- Middle piece of the deck of a free-standing platform, 2,800 x 2,200 mm, under a turning welding column. Datum: the turning axis, x along the platform.
- On top: a seat plate 1,100 x 900 for the slewing ring, with M16 screws at (±490, ±390), (±490, ±200) and (±300, ±390). It must lie flat and return to the same place.
- Also on top: a cover for the access hatch, 660 x 440 x 6.35 mm, centred at (0, 790), with M6 screws at (±315, 585) and (±315, 995).
- Below: frame channels, 89 wide, that reach outward from x = ±555 and y = ±440; the latter have 92 mm hand holes. A gear motor hangs at (0, 231) by four M12 on a 230 circle; its spigot is 170 across and its 114 mm pinion points up.
- Two coiled cords, 102 mm over the coil, pass down the axis.
- A fitter must reach the drive, and 24 ring screws on a 670 circle from below.
- Load: 32 kN m of tilting and 37 kN of weight.
- Indoor workshop; 60 a year.

The seat needs one flat, unbroken bed, so this piece is 1,200 mm wide and the deck's seams fall outside the seat plate, over the flanges of two frame channels. It is plasma cut from 19.05 mm S235.

Welding pulls the deck out of flat. A bed of 1,130 x 930 mm is therefore faced 2 mm deep afterwards. The remaining 17 mm gives the M16 threads about one diameter. With the boom on the diagonal, a corner screw sees 32 x √((0.39 / 1.38)² + (0.49 / 2.28)²) = 11 kN. Two 16 mm dowel holes at (±490, 0) are reamed through deck and seat plate together, which fixes the place.

The drive's hole is 172 mm, 2 mm over its spigot, so the motor can be shifted to set backlash. One 120 mm hole on a 305 radius serves all 24 ring screws, since the ring turns each one to it. A 600 x 380 mm hatch, clear of the bed, lets a fitter reach the drive through the hand holes in the channel. The cords get a 140 mm hole.

The part in FreeCAD (millimetres):

```python
"""Deck centre."""

import math
import FreeCAD as App
import Part
from FreeCAD import Vector

EDGE_BREAK = 0.5  # ground off the outline of the large flat plates, where a hand meets it
BASE_W = 2200
DECK_T = 19.05
DECK_SEAM = 600  # half this plate's width; the deck is three plates, welded and dressed flush
HATCH = (600, 380)
HATCH_Y = 790
HATCH_LAP = 30
HATCH_SCREWS = (HATCH[0] + HATCH_LAP, HATCH[1] + HATCH_LAP)
SEAT_L = 1100
SEAT_W = 900
FACING = 2
BED_MARGIN = 15
BED_R = 35
SEAT_SCREWS = [(sx * x, sy * y) for sx in (-1, 1) for sy in (-1, 1) for x, y in ((490, 390), (490, 200), (300, 390))]
SEAT_DOWELS = [(-490, 0), (490, 0)]  # drilled and reamed through seat plate and deck while they are screwed together; the two stay a pair
SLEW_MODULE = 6
RING_TEETH = 94
SLEW_TEETH = 17
SLEW_PINION_Y = SLEW_MODULE * (RING_TEETH - SLEW_TEETH) / 2
SLEW_SPIGOT = 170
SLEW_PCD = 230
KEY_HOLE = 120
KEY_HOLE_R = 305
KEY_HOLE_TURN = 45
COIL_HOLE = 140
SIDES = (-1, 1)


def grid(width, height):
    return [(sx * width / 2, sy * height / 2) for sx in SIDES for sy in SIDES]


def circle(diameter, count, start=0):
    return [polar(diameter / 2, start + 360 * k / count) for k in range(count)]


def polar(radius, degrees):
    return radius * math.cos(math.radians(degrees)), radius * math.sin(math.radians(degrees))


def holes(places, diameter):
    """Cutters that pass right through the deck."""
    return [Part.makeCylinder(diameter / 2, DECK_T + 2, Vector(x, y, -1)) for x, y in places]


def rounded_block(length, width, radius, y, bottom, top):
    """A block centred on (0, y), with its upright edges rounded."""
    block = Part.makeBox(length, width, top - bottom, Vector(-length / 2, y - width / 2, bottom))
    upright = [e for e in block.Edges if abs(e.Vertexes[0].Z - e.Vertexes[-1].Z) > 0.01]
    return block.makeFillet(radius, upright)


deck = Part.makeBox(2 * DECK_SEAM, BASE_W, DECK_T, Vector(-DECK_SEAM, -BASE_W / 2, 0))
ends = [e for e in deck.Edges if e.CenterOfMass.z > DECK_T - 0.01 and abs(e.CenterOfMass.y) > BASE_W / 2 - 0.01]
deck = deck.makeChamfer(EDGE_BREAK, ends)
deck = deck.cut(rounded_block(*HATCH, 40, HATCH_Y, -1, DECK_T + 1))
deck = deck.cut(rounded_block(SEAT_L + 2 * BED_MARGIN, SEAT_W + 2 * BED_MARGIN, BED_R, 0, DECK_T - FACING, DECK_T + 1))

cutters = holes(SEAT_SCREWS + SEAT_DOWELS, 16)
cutters += holes([(x, HATCH_Y + y) for x, y in grid(*HATCH_SCREWS)], 6)
cutters += holes([(0, 0)], COIL_HOLE)
cutters += holes([polar(KEY_HOLE_R, KEY_HOLE_TURN)], KEY_HOLE)  # the ring's teeth are greased through here too
cutters += holes([(0, SLEW_PINION_Y)], SLEW_SPIGOT + 2)  # the pinion passes through, and the play lets its backlash be set to 0.2
cutters += holes([(x, SLEW_PINION_Y + y) for x, y in circle(SLEW_PCD, 4, 45)], 12)
deck = deck.cut(cutters)

result = deck
Part.show(result)
```
